Two of these bars tie the side plates of a small mobile robot together and carry its electronics shelf.

- The plates are 10 mm thick, with inner faces 308 mm apart. Each bar drops from above into a notch in each plate, 30.3 mm wide and 12 mm deep.
- The shelf lies on top, at least 5 mm above the plates' shoulders, which are level with the notches' mouths. Its 4.5 mm holes are 144 mm either side of the middle, on the bar's centre line. The shelf ends 152 mm either side of the middle, so the top of the bar is free beyond that.
- Load: 10 N from the shelf on each bar, and about 5 N m at each end when the robot is pushed sideways and the plates try to lean.
- Everything is fitted from above, with a hex key.
- Required: 200 a year. Indoor use.

The notches ask for a plain rectangular bar, so I use 30 × 20 mm aluminium, sawn to 328 mm so that it ends flush with the plates' outer faces. The 30 mm width leaves 0.15 mm a side in the notch, which locates the bar without a jig. The 20 mm height lifts the shelf 8 mm above the plates' shoulders.

Leaning plates are the real load. Two 5.5 mm holes at each end, 16 mm apart over the middle of the plate, take M5 screws down into its edge. Across those holes 19 mm of width remains, and 5 N m gives about 4 MPa, so aluminium is ample.

The shelf's screws go into two M4 threads tapped through the bar. All holes run the same way, so one clamping does them. The bar is anodised.

CAD program (CadQuery, mm):

```python
"""Shelf bar."""

import cadquery as cq

PLATE_X, PLATE_T = 154, 10
PLATE_MID, PLATE_OUT = PLATE_X + PLATE_T / 2, PLATE_X + PLATE_T
CROSS_W = 30
CROSS_H = 20
CROSS_PITCH = 16
SHELF_SCREW_X = 144

result = (
    cq.Workplane("XY")
    .box(2 * PLATE_OUT, CROSS_W, CROSS_H, centered=(True, True, False))
    .faces(">Z")
    .workplane(origin=(0, 0, CROSS_H))
    .pushPoints([(s * SHELF_SCREW_X, 0) for s in (-1, 1)])
    .hole(4)
    .faces(">Z")
    .workplane(origin=(0, 0, CROSS_H))
    .rarray(2 * PLATE_MID, CROSS_PITCH, 2, 2)
    .hole(5.5)
)
```
